Please design the fitting that closes a cylinder's hollow rod and carries its ball joint. Heights are from the rod's end face.

The rod is 40 mm outside and has a female M34 x 1.5 thread, 16 mm deep. The bought ball socket is 30 mm across, has a female M16 x 1.5 thread, 27 mm deep, and must seat at +22 mm, which puts its ball at +92 mm. It is screwed on and off in service, and the fitting must be held meanwhile.

Inside the rod stands a ball screw. In the hardest landing, the 10.5 mm head on its tip comes up to -11.4 mm and the 18 mm washer under it to -14.7 mm. Under the washer, a 31.5 mm guide comes up to -16.3 mm. None of them may touch.

The joint brings 4 kN along the axis at peak and 333 N sideways at the ball. The fitting is exposed to room air. Quantity: 300 a year.

Seen from the ball, the critical place is the root of the M16 thread. Its relief is 13.6 mm across and 70 mm from the ball, so 333 N gives 23 N m and 94 MPa, if the seated socket face helps not at all. The 4 kN thrust adds 28 MPa. Stainless 303 carries that, turns well and needs no coating in the open.

The part is turned with both threads. A 15 mm spigot of M34 x 1.5 enters the rod, an 18 mm body continues the rod's diameter, and a 28 mm collar 4 mm high brings the socket's seat to 22 mm. The M16 stud is 22 mm long, short of the socket's 27 mm.

Two flats, 36 mm across, take a spanner along the whole body. The spigot's end is bored 20 mm wide and 6 mm deep. In the hardest landing the screw's head enters that hole by 3.6 mm and stays clear of its bottom. The guide stops 1.3 mm short of the spigot.

CAD program (FreeCAD, mm):

```python
"""Rod end."""

from math import radians, tan
import FreeCAD as App
import Part
from FreeCAD import Vector

ROD_D = 40
ROD_PLAY = 0.08
ROD_THREAD = 34
ROD_SPIGOT = 15
RELIEF_W = 3
END_L, END_FLATS, END_COLLAR_D, END_COLLAR_L = 18, 36, 28, 4
END_BORE, END_BORE_L = 20, 6  # room for the head on the ball screw's tip in the hardest landing
STUD_D, END_STUD_L = 16, 22  # M16 x 1.5


def turned(profile):
    """A half section of (radius, z) corners, revolved about Z."""
    # drawn towards +Y, so that a flat cuts the body's seam away
    points = [Vector(0, radius, z) for radius, z in profile]
    section = Part.Face(Part.makePolygon(points + points[:1]))
    return section.revolve(Vector(0, 0, 0), Vector(0, 0, 1), 360)


def male_thread(d, z, length, way):
    """A fine thread that stands off the shoulder at z, with its relief and lead-in."""
    r, root = d / 2, d / 2 - 1.2
    return [(root, z), (root, z + way * RELIEF_W), (r, z + way * RELIEF_W), (r, z + way * (length - 1.2)), (root, z + way * length)]


r, collar = (ROD_D - ROD_PLAY) / 2, END_L + END_COLLAR_L
bore_end = -ROD_SPIGOT + END_BORE_L

# the bore ends in the drill's cone
end = turned([(0, bore_end + END_BORE / 2 * tan(radians(20))), (END_BORE / 2, bore_end), (END_BORE / 2, -ROD_SPIGOT),
              *reversed(male_thread(ROD_THREAD, 0, ROD_SPIGOT, -1)), (r - 0.3, 0), (r, 0.3), (r, END_L - 1), (r - 1, END_L),
              (END_COLLAR_D / 2, END_L), (END_COLLAR_D / 2, collar), *male_thread(STUD_D, collar, END_STUD_L, 1), (0, collar + END_STUD_L)])
for y in (END_FLATS / 2, -END_FLATS / 2 - 4):
    end = end.cut(Part.makeBox(ROD_D, 4, END_L, Vector(-ROD_D / 2, y, 0)))

result = end.removeSplitter()
Part.show(result)
```
